Please design the brace for the foot of a manipulator's column. The column is a steel tube, 190 mm outside with a 6 mm wall, standing upright on a flat steel base 20 mm thick and 600 mm square. A weld bead runs round the tube's foot. Four braces stand on the base's diagonals, between tube and base. On each diagonal there is an M16 anchor 354 mm from the column's axis, with a 30 mm washer that a spanner must reach.

The arm above puts up to 5.3 kN m of bending into the column, from any direction; 3.4 kN m is usual. It reverses each time the arm swings half a turn, about a million times in ten years. Stay below 500 mm above the base. Indoors, oily dust. We need 600 a year.

The bending is modest: 5.3 kN m on the tube's 155 cm³ is 34 MPa. But it reverses about a million times, so the end of the brace on the thin wall matters more than its strength.

I cut it from 8 mm S355 plate by laser and weld it to tube and base. It runs 170 mm out and 340 mm up. The sloping edge comes in to 18 mm wide at 290 mm, then narrows to 6 mm over the last 50. That slender toe lets load into the wall gradually, and the weld can run on round it.

A 20 mm corner is cut off at the bottom, to clear the bead round the tube. The outer end is 18 mm high, which leaves an edge to weld round. It lies 265 mm from the column's axis, 74 mm short of the anchor's washer. Being flat, the piece needs no machining.

The part in CadQuery (millimetres):

```python
"""Gusset, drawn lying flat: x runs outward from the tube's face, 95 mm from the column's axis, and y runs up from the top of the base."""

import cadquery as cq

GUSSET_L, GUSSET_H, GUSSET_T = 170, 290, 8
GUSSET_TIP, GUSSET_RUN_OUT = 6, 50  # a slender toe eases the load into the column's wall, and the fillet weld, of leg 6, runs on round it

top = GUSSET_H + GUSSET_RUN_OUT
result = (
    cq.Workplane("XY")
    .polyline([(0, 20), (20, 0), (GUSSET_L, 0), (GUSSET_L, 18), (18, GUSSET_H), (GUSSET_TIP, top), (0, top)])
    .close()
    .extrude(GUSSET_T)
)
```
